Forty a year are needed of the holder that guides a vertical tool post, 30 mm wide and 60 deep, on the front of a clamp block on a field carrier's cross tube. From that tube's axis, the block's front face lies 31 mm forward, is 40 mm wide and runs from 31 mm below to 14 above; the post's top stands 26 mm above, and an M10 bolt from its left side, seen from the front, 1.5 mm below the axis, enters one of two holes in the post, 20 mm apart, to set its height. The tines pull the post rearward with 370 N, 504 mm below the axis, and the post must not rattle.

A short piece of 40 x 70 x 4 mm rectangular tube in S235 already has the right shape. It matches the block's width for welding, and its 32 x 62 mm inside lets the post slide with 2 mm to spare.

That play has to go when the tines dig. Two M8 set screws in the front wall, 9 and 46 mm above the lower edge, press the post onto the rear wall. The draft turns the post about that lower edge, 475 mm above the tines' tips, so the upper screw takes 370 x 475 / 46 = 3.8 kN. The 4 mm wall gives it three turns of thread at roughly 50 MPa.

The collar is 55 mm long and flush with the post's top; a shorter one would raise the screw's force. A 12.5 mm hole in its left side centres the weld nut for the height bolt.

The model, in CadQuery:

```python
"""Post collar. Its origin is the middle of its lower end, 29 mm below the cross tube's axis and 66 mm in front of it; y points rearward, z up, and x to the right, seen from the front."""

import cadquery as cq

NUT_HOLE = {8: 10.5, 10: 12.5}
POST_DEEP = 60
COLLAR_W = 40
COLLAR_DEEP = 70
COLLAR_WALL = 4
COLLAR_R = 6
COLLAR_L = 55
COLLAR_SCREW_ZS = (9, 46)
POST_Y = COLLAR_DEEP / 2 - COLLAR_WALL - POST_DEEP / 2

bore = (
    cq.Workplane("XY")
    .rect(COLLAR_W - 2 * COLLAR_WALL, COLLAR_DEEP - 2 * COLLAR_WALL)
    .extrude(COLLAR_L)
    .edges("|Z")
    .fillet(COLLAR_R - COLLAR_WALL)
)
nut_hole = (
    cq.Workplane("YZ", origin=(-COLLAR_W / 2, POST_Y, COLLAR_L / 2))
    .circle(NUT_HOLE[10] / 2)
    .extrude(COLLAR_WALL)
)
screw_holes = (
    cq.Workplane("XZ", origin=(0, -COLLAR_DEEP / 2, 0))
    .pushPoints([(0, z) for z in COLLAR_SCREW_ZS])
    .circle(8 / 2)  # tapped M8
    .extrude(-COLLAR_WALL)
)

collar = (
    cq.Workplane("XY")
    .rect(COLLAR_W, COLLAR_DEEP)
    .extrude(COLLAR_L)
    .edges("|Z")
    .fillet(COLLAR_R)
    .cut(bore)
    .cut(nut_hole)
    .cut(screw_holes)
)

result = collar
```
